Two finger units hang side by side under a robot hand's adapter. Design the spine that joins them to it. Datum: the adapter's underside, z = 0, z up, hand centred on the axis.

The adapter has two M4 threaded inserts, 8 mm deep, at y = ±12. It also has two grooves along y, centred at x = ±6.5, each 3.3 mm wide, 36.3 mm long and 2.5 mm deep. The finger units have flat walls, 3 mm thick, that must sit at x = ±8. Each has two M3 holes at y = 0, z = −10 and −26. Once a unit is on, nobody can get a spanner behind that wall.

Two thin servo leads must cross from one y side to the other between the units. The fingertips, 169 mm below the adapter, press with 2 N together. Indoor use, 1,000 a year; builders may ask for other finger spacings.

The spacing may change, so I avoid a mould and print the piece in PETG. It is a prism along y, 16 mm wide, 36 long and 32 high. Printed standing on one end, it needs no support.

The side walls are 3 mm and run 2 mm up into the adapter's grooves. These tongues take the sideways load of the fingers. Two M4 screws pull up a 5 mm web at the top; 8 mm bores from below let heads and key reach it. A 12 mm screw has 7 mm in its insert.

The M3 nuts can't be held by a spanner, so they slide in from one end between rails 5.8 mm apart, which stop them turning. The slots end 3.3 mm past the middle, where each nut meets its hole.

A rib at z = −18 and a 2 mm floor tie the walls together, so that the load of the fingers can't bend them in or out. The M3 screws ask nothing of them: each only squeezes a unit's wall against the channel's. The leads pass above and below the rib.

The model, in CadQuery:

```python
"""Hand channel. Its walls run on as tongues into the adapter. The nuts slide in between rails, which keep them from turning."""

import math
import cadquery as cq

LEAD_IN = 0.5
CHANNEL_WIDTH, CHANNEL_LENGTH, CHANNEL_HEIGHT, CHANNEL_WALL, CHANNEL_PITCH, CHANNEL_BOLTS = 16, 36, 32, 3, 24, (-10, -26)
CHANNEL_WEB, CHANNEL_TONGUE, CHANNEL_RIB_Z, CHANNEL_FLOOR, NUT_RAIL = 5, 2, -18, 2, (2.4, 10)
CLEAR = {2: 2.4, 2.5: 2.9, 3: 3.4, 4: 4.5, 5: 5.5, 6: 6.6, 8: 9}
HEAD = {2: 3.8, 2.5: 4.5, 3: 5.5, 4: 7, 5: 8.5, 6: 10, 8: 13}


def head_room(thread):
    """Diameter of the bore that makes room for a cap screw's head, in whole millimetres."""
    return math.floor(HEAD[thread] + 1)


inside = CHANNEL_WIDTH - 2 * CHANNEL_WALL
rails = [(side * (inside - NUT_RAIL[0]) / 2, z) for side in (-1, 1) for z in CHANNEL_BOLTS]
openings = [
    (0, CHANNEL_TONGUE),
    (CHANNEL_RIB_Z + CHANNEL_WALL / 2, -CHANNEL_WEB),
    (CHANNEL_FLOOR - CHANNEL_HEIGHT, CHANNEL_RIB_Z - CHANNEL_WALL / 2),
]

part = (
    cq.Workplane("XZ")
    .center(0, (CHANNEL_TONGUE - CHANNEL_HEIGHT) / 2)
    .rect(CHANNEL_WIDTH, CHANNEL_HEIGHT + CHANNEL_TONGUE)
    .extrude(CHANNEL_LENGTH / 2, both=True)
)
for low, high in openings:
    part = part.cut(
        cq.Workplane("XZ")
        .center(0, (low + high) / 2)
        .rect(inside, high - low)
        .extrude(CHANNEL_LENGTH / 2, both=True)
    )
part = part.union(
    cq.Workplane("XZ").pushPoints(rails).rect(*NUT_RAIL).extrude(CHANNEL_LENGTH / 2, both=True)
)
part = part.faces("<Z").edges("|X").fillet(0.8)
part = part.faces(">Z").edges().chamfer(LEAD_IN)
part = part.cut(
    cq.Workplane("XY")
    .pushPoints([(x, 3.3 - CHANNEL_LENGTH / 2, z) for x, z in rails])
    .box(NUT_RAIL[0], CHANNEL_LENGTH, 5.8)
)
part = (
    part.faces("<Z")
    .workplane(origin=(0, 0, -CHANNEL_HEIGHT))
    .pushPoints([(0, side * CHANNEL_PITCH / 2) for side in (-1, 1)])
    .cboreHole(CLEAR[4], head_room(4), CHANNEL_HEIGHT - CHANNEL_WEB)
)
part = (
    part.faces(">X")
    .workplane(origin=(0, 0, 0))
    .pushPoints([(0, z) for z in CHANNEL_BOLTS])
    .hole(CLEAR[3])
)

result = part
```
